- Couples a servo's output gear to the sensor that reads its angle; any looseness becomes aiming error.
- Gear side: a socket of 5.00 mm, 2.5 mm deep, with a keyway 2 mm wide that reaches 3.1 mm from the axis. Datum: the socket's mouth.
- Sensor side: a 3 mm shaft with two flats 1.6 mm apart, which enters 2.2 mm. The flats lie square to the keyway's direction.
- At assembly the shaft arrives blind and may be turned a few degrees off.
- Load: the sensor's friction only.
- Must stay in the socket without further parts.
- Greasy surroundings, 0 to 40 °C; 40,000 a year.

With so little torque, fit matters more than strength. Acetal is slippery, springy and holds its size, and moulding makes the slot and key at once.

The body is 5.06 mm across, so it is a press fit in the socket, and the key sets its angle. The key is 2 mm long and stops short of the leading end, whose 0.3 mm chamfer enters first. The slot is 1.62 mm across the flats. The press closes it slightly, which takes up the 0.02 mm of play. Along the flats it is moulded with 0.1 mm, of which the press may take about 0.06 mm. That leaves 0.04 mm, so an offset of up to 0.02 mm between the two axes doesn't bind that way. Across the flats the slot has no play to give: as the gear turns, the same offset comes to lie that way too, and the shaft's own play in the sensor must take it up.

A 0.3 mm funnel at the slot's mouth turns a misaligned shaft into line. Opposite the key the body is cut flat at 1.9 mm from the axis. The gate sits there, so its stub can't touch the socket.

CAD program (FreeCAD, mm):

```python
"""Drive insert. Keyed and pressed into the output gear; the funnel of its slot turns the potentiometer's flats into line."""

import FreeCAD as App
import Part
from FreeCAD import Vector

LEAD_IN = 0.3
LOCATING_PLAY = 0.05  # between the key's end and the bottom of its keyway
POT_SHAFT = 3
POT_FLATS = 1.6
INSERT_D, INSERT_L, INSERT_PRESS = 5, 2.5, 0.06
SLOT_PLAY, SLOT_END_PLAY = 0.02, 0.1  # the insert's press closes its slot snugly on the flats
KEY_R, KEY_W, KEY_L = 3.1, 2, 2  # of the insert
GATE_FLAT = 1.9  # from the insert's axis, opposite the key: it keeps the gate's vestige off the seat


def insert_key(length, play=0):
    return Part.makeBox(KEY_R - play, KEY_W, length, Vector(0, -KEY_W / 2, 0))


def pot_flats(length, play=0, end_play=0):
    width = POT_FLATS + play
    shaft = Part.makeCylinder((POT_SHAFT + end_play) / 2, length)
    return shaft.common(Part.makeBox(width, 2 * POT_SHAFT, length, Vector(-width / 2, -POT_SHAFT, 0)))


drive_insert = Part.makeCylinder((INSERT_D + INSERT_PRESS) / 2, INSERT_L)
top_edges = [e for e in drive_insert.Edges if e.BoundBox.ZMin > INSERT_L / 2]
drive_insert = drive_insert.makeChamfer(LEAD_IN, top_edges)
drive_insert = drive_insert.fuse(insert_key(KEY_L, LOCATING_PLAY)).removeSplitter()

gate_side = Part.makeBox(INSERT_D, 2 * INSERT_D, 2 * INSERT_L, Vector(-GATE_FLAT - INSERT_D, -INSERT_D, -INSERT_L / 2))
drive_insert = drive_insert.cut(gate_side).removeSplitter()

drive_insert = drive_insert.cut(pot_flats(INSERT_L, SLOT_PLAY, SLOT_END_PLAY)).removeSplitter()
slot_edges = [
    e
    for e in drive_insert.Edges
    if e.BoundBox.ZMax < 0.01 and all(v.Point.Length < INSERT_D / 2 for v in e.Vertexes)
]
drive_insert = drive_insert.makeChamfer(LEAD_IN, slot_edges)

result = drive_insert
Part.show(result)
```
